When a turnstile's lid is locked, the lock's cam needs something fixed to catch under, and people will tug at the lid. Take distances toward the lane from the cabinet's middle plane, and heights from the floor. The cam is 16 mm wide and 2 mm thick, centred at 960 mm high, and lies between 117.8 and 119.8 mm out. Locked, it points along the cabinet and reaches 35 mm from the lock's centre. The part belongs to the stainless beam below, whose wall has its inner face at 138.5 mm. The beam's top rim has its underside at 925.5 mm and its free edge at 126 mm. The lid swings about a line 148 mm behind the middle plane at 927 mm high, and its own rim passes at a radius of 276 mm. We need 400 a year, for use indoors.

The part has to reach from under the rim, up past its edge and over the cam, all in one plane. A flat hook does that with no folds: 3.04 mm 304, laser-cut, brushed to take off the burrs and welded to the beam, which is the same metal.

Its foot lies against the wall for 22 mm and under the rim, with a 3 mm corner cut off to miss the inside of the beam's fold. The stem is 9 mm wide and stands 2 mm behind the cam. The hook's underside is at 968.8 mm, which leaves 0.8 mm over the cam's edge, and its 6 mm length covers the cam's full thickness.

The swinging lid limits the hook's outer top corner. That corner lies 274.5 mm from the hinge line, so the lid's rim clears it by 1.5 mm.

The part in CadQuery (millimetres):

```python
"""Keeper. The lid lock's cam turns in under its hook.

Drawn lying flat: x is the distance toward the lane from the cabinet's middle plane,
y the height from the floor, and z runs along the cabinet, through the sheet.
"""

import cadquery as cq

WIDTH = 280
HALF = WIDTH / 2
BEAM_T = 1.52
SEAM_Z = 927
LID_LOCK_Z = 960
LOCK_GRIP = 20.2
LOCK_CAM_W = 16
KEEPER_T = 3.04
KEEPER_PLAY = 0.8

wall, rim, hook, stem = HALF - BEAM_T, SEAM_Z - BEAM_T, LID_LOCK_Z + LOCK_CAM_W / 2 + KEEPER_PLAY, HALF - LOCK_GRIP - 4
outline = [
    (wall, rim - 25),
    (wall, rim - 3),
    (wall - 3, rim),
    (stem, rim),
    (stem, hook),
    (stem + 6, hook),
    (stem + 6, hook + 9),
    (stem - 9, hook + 9),
    (stem - 9, rim - 10),
]
keeper = (
    cq.Workplane("XY")
    .polyline(outline)
    .close()
    .extrude(KEEPER_T)
    .edges("|Z")
    .edges("<X")
    .fillet(4)
)

result = keeper
```
